This body belongs to a hand shut-off valve for high-purity gas at 207 bar, with proof at 310 bar and -40 to +74 °C; a panel has one on its left and one on its right, 2,000 a year in all. Its flat base takes two M5 screws 19 mm apart, and 20 mm above the base a 1/4 NPT pipe enters parallel to the base and square to the screws' line, from below as the panel hangs on its wall, and another leaves to the left or the right, each 9.3 to 10.7 mm deep. On top, a bonnet with an M22 × 1 thread and a ring clamp the rims of five 0.1 mm foils, 20 mm across and free over 18 mm, which close on a PCTFE ring of 9 mm outside, 4.6 mm bore and 6 mm height; its top must stand 0.25 mm above the foils' seating plane, and when shut it also meets the other cylinder's pressure from outside.

One body should serve both sides, so it has an outlet port left and right, and the unused one is plugged. I turn it from 316L bar, drill straight ways from open faces and electropolish it.

The three ports set the diameter. At 42 mm, 3.1 mm of metal is left between neighbouring thread reliefs; at 36 mm they would break into each other.

Gas rises through a 3 mm way inside the seat and falls through two 3 mm drillings to the side ports. The other cylinder's pressure would squeeze a free plastic ring inward, so the seat stands in a groove whose inner wall, 4.6 mm outside and 3 mm inside, backs its bore. That wall sees up to 2 × 20.7 × 2.3² / (2.3² - 1.5²) = 72 MPa. The groove's outer edge is staked over the seat, so a worn seat costs a body.

The neck is 26 mm across. At proof it carries 31 MPa × 314 mm² = 9.7 kN on 151 mm², or 65 MPa, plus the bonnet's tightening load.

The part in CadQuery (millimetres):

```python
"""Valve body."""

import cadquery as cq

PORT_Z = 20
FOOT_PITCH = 19
FOOT_D = 5
FOOT_CORE = 4.2
FOOT_TAPPED = 8.5
FOOT_DRILLED = 10.5
NPT_D = 13.72
NPT_CORE = 11.1
NPT_MOUTH = 14.6
NPT_DEPTH, NPT_RELIEF_D, NPT_RELIEF_W, NPT_DRILLED = 10.7, 13, 1.6, 12.7  # a port's full thread (10 in the standard) runs out into a groove, which a pipe may enter
CROSS_WAY = 3.5
OUTLET_WAY = 3
SUMP = 2.5
DRILL_POINT = 0.18
FINE = 1
EDGE = 0.3
VALVE_D, VALVE_H, NECK_D, NECK_TOP, NECK_FILLET = 42, 34, 26, 50, 1
VALVE_PORTS = (-90, 0, 180)  # inlet, then two outlets
LAND_Z, FLOOR_Z, POCKET_Z, VALVE_WAY_R = 37, 36.65, 31.25, 7.3  # diaphragm land, gas chamber, seat groove, outlet drillings
GLAND_D, GLAND_Z, GLAND_CORE_Z, FOIL_BORE = 22, 41, 39, 20.2  # M22 x 1 for the bonnet
SEAT_D = 9
SEAT_BORE, SEAT_WAY = 4.6, 3  # the wall between them backs the seat against the other cylinder's pressure
STAKE, STAKE_R, STAKE_W, STAKE_DEPTH = 0.4, 5.1, 0.6, 0.22  # the lip over the seat, and the ring punch's groove
FOIL_FREE = 18


def rod(d, z0, z1):
    """A round feature on the axis."""
    return cq.Workplane("XY", origin=(0, 0, z0)).circle(d / 2).extrude(z1 - z0)


def turned(*points):
    """A profile of (radius, height) points, turned about the axis."""
    return cq.Workplane("XZ").polyline(points).close().revolve(360, (0, 0, 0), (0, 1, 0))


def drilled(d, depth):
    """A blind hole down from the origin, with the drill's point."""
    return turned((0, 0), (d / 2, 0), (d / 2, -depth), (0, -depth - DRILL_POINT * d))


def facing(tool, angle, r, z):
    """Place a hole with its mouth facing outwards."""
    return (
        tool.rotate((0, 0, 0), (0, 1, 0), 90)
        .translate((r, 0, z))
        .rotate((0, 0, 0), (0, 0, 1), angle)
    )


def npt_port():
    return turned(
        (0, 1),  # starts clear of the round wall
        (NPT_MOUTH / 2, 1),
        (NPT_MOUTH / 2, 0),
        (NPT_D / 2, (NPT_D - NPT_MOUTH) / 2),
        (NPT_D / 2, -NPT_DEPTH),
        (NPT_RELIEF_D / 2, -NPT_DEPTH),
        (NPT_RELIEF_D / 2, -NPT_DEPTH - NPT_RELIEF_W),
        (NPT_CORE / 2, -NPT_DEPTH - NPT_RELIEF_W),
        (NPT_CORE / 2, -NPT_DRILLED),
        (0, -NPT_DRILLED - DRILL_POINT * NPT_CORE),
    )


def foot_hole():
    return turned(
        (0, 0),
        (FOOT_D / 2, 0),
        (FOOT_D / 2, FOOT_TAPPED),
        (FOOT_CORE / 2, FOOT_TAPPED),
        (FOOT_CORE / 2, FOOT_DRILLED),
        (0, FOOT_DRILLED + DRILL_POINT * FOOT_CORE),
    )


def valve_blank():
    neck_root = cq.selectors.BoxSelector(
        (-NECK_D / 2 - 1, -NECK_D / 2 - 1, VALVE_H - 1),
        (NECK_D / 2 + 1, NECK_D / 2 + 1, VALVE_H + 1),
        boundingbox=True,
    )
    body = (
        cq.Workplane("XY")
        .circle(VALVE_D / 2)
        .extrude(VALVE_H)
        .edges("%CIRCLE")
        .chamfer(EDGE)
        .faces(">Z")
        .workplane()
        .circle(NECK_D / 2)
        .extrude(NECK_TOP - VALVE_H)
        .faces(">Z")
        .edges()
        .chamfer(EDGE)
        .edges(neck_root)
        .fillet(NECK_FILLET)
    )
    for d, z in ((GLAND_D, GLAND_Z), (GLAND_D - FINE, GLAND_CORE_Z), (FOIL_BORE, LAND_Z), (FOIL_FREE, FLOOR_Z), (SEAT_D, POCKET_Z)):
        body = body.cut(rod(d, z, NECK_TOP))
    body = body.union(rod(SEAT_BORE, POCKET_Z, FLOOR_Z))  # inner wall of the seat's groove
    for angle in VALVE_PORTS:
        body = body.cut(facing(npt_port(), angle, VALVE_D / 2, PORT_Z))
    body = body.cut(facing(drilled(CROSS_WAY, VALVE_D / 2), VALVE_PORTS[0], VALVE_D / 2, PORT_Z))
    body = body.cut(drilled(SEAT_WAY, NECK_TOP - PORT_Z + SUMP).translate((0, 0, NECK_TOP)))
    for side in (-1, 1):
        body = body.cut(drilled(OUTLET_WAY, NECK_TOP - PORT_Z - 1).translate((side * VALVE_WAY_R, 0, NECK_TOP)))
        body = body.cut(foot_hole().translate((side * FOOT_PITCH / 2, 0, 0)))
    return body


lip = turned((SEAT_D / 2 - STAKE, FLOOR_Z), (SEAT_D / 2, FLOOR_Z - STAKE), (SEAT_D / 2, FLOOR_Z))
groove = turned((STAKE_R - STAKE_W / 2, FLOOR_Z), (STAKE_R, FLOOR_Z - STAKE_DEPTH), (STAKE_R + STAKE_W / 2, FLOOR_Z))

result = valve_blank().union(lip).cut(groove)
```
